This is the insulating base plate of the electrostatic wafer holder in a plasma etcher. It stands on a flat, water-cooled aluminium electrode that carries RF bias; take its top and axis as datum.

A 200 mm wafer lies 10 mm above datum, on a separate ceramic face 0.3 mm thick. Between that face and your plate lies a molybdenum film, 192 mm in diameter and 0.1 thick, at 1 kV. It has 8 mm openings at the pins and one of 5.5 at the centre.

Three 3 mm lift pins pass at 45 mm radius, 120° apart. Helium at 1.3 kPa comes up the axis. A 2 mm contact must reach the film's back, 23 mm off the axis, between two pins. A focus ring with a 196.3 mm bore surrounds the plate.

Expect chlorine and fluorine plasma, and at worst 1.6 kW passing down. Build 20 a year.

The plate must insulate 1 kV, pass heat and stand fluorine, which points to alumina. It is pressed as a plain disc and drilled before firing, with the pin holes undersize. Firing leaves sizes uncertain by about 1%, which is 2 mm on the diameter, so diamond tools then bring rim and pin holes to size. The plate is ground and lapped where it meets electrode and face, and the recess is ground last.

Its diameter is 196 mm. The wafer overhangs it by 2 mm all round and shades its rim from the plasma, and 0.15 mm remains to the focus ring. The thickness is 9.7 mm, which with the 0.3 mm face puts the wafer at 10. With 25 W/m K for alumina, 1600 W x 0.0097 m / (25 x 0.030 m²) gives a drop of 21 K at worst.

The film lies in a recess 0.1 mm deep, flush with the ceramic left standing. That leaves a 2 mm land at the rim and round each pin and helium hole, so no live edge is exposed.

Pins and contact have 4 mm holes, helium one of 1.5.

CAD program (CadQuery, mm):

```python
"""Chuck."""

import cadquery as cq

WAFER_D = 200
ELECTRODE_Z = (-60, -42, -22)
CHUCK_TOP = -12
CHUCK_FEED = (0, -23)
FILM_DEPTH = 0.3
PROBE_D = 4
CHUCK_D, FILM_D, FILM_T, FILM_MARGIN, HELIUM_BORE = WAFER_D - 4, WAFER_D - 8, 0.1, 2, 1.5
PIN_R = 45
PIN_D = 3


def make_chuck_film():
    """The buried electrode. It stays back from the rim and from the pin and helium holes, and covers the contact's."""
    return (
        cq.Workplane("XY")
        .circle(FILM_D / 2)
        .polarArray(PIN_R, 90, 360, 3)
        .circle((PIN_D + 1 + 2 * FILM_MARGIN) / 2)
        .pushPoints([(0, 0)])
        .circle((HELIUM_BORE + 2 * FILM_MARGIN) / 2)
        .extrude(FILM_T)
    )


def chuck_disc(thick):
    return (
        cq.Workplane("XY")
        .circle(CHUCK_D / 2)  # wafer chuck 200
        .polarArray(PIN_R, 90, 360, 3)
        .circle((PIN_D + 1) / 2)
        .pushPoints([(0, 0)])
        .circle(HELIUM_BORE / 2)
        .extrude(thick)
    )


thick = CHUCK_TOP - FILM_DEPTH - ELECTRODE_Z[2]
feed = cq.Workplane("XY").pushPoints([CHUCK_FEED]).circle(PROBE_D / 2).extrude(thick)

result = (
    chuck_disc(thick)
    .cut(make_chuck_film().translate((0, 0, thick - FILM_T)))
    .cut(feed)  # up to the film
)
```
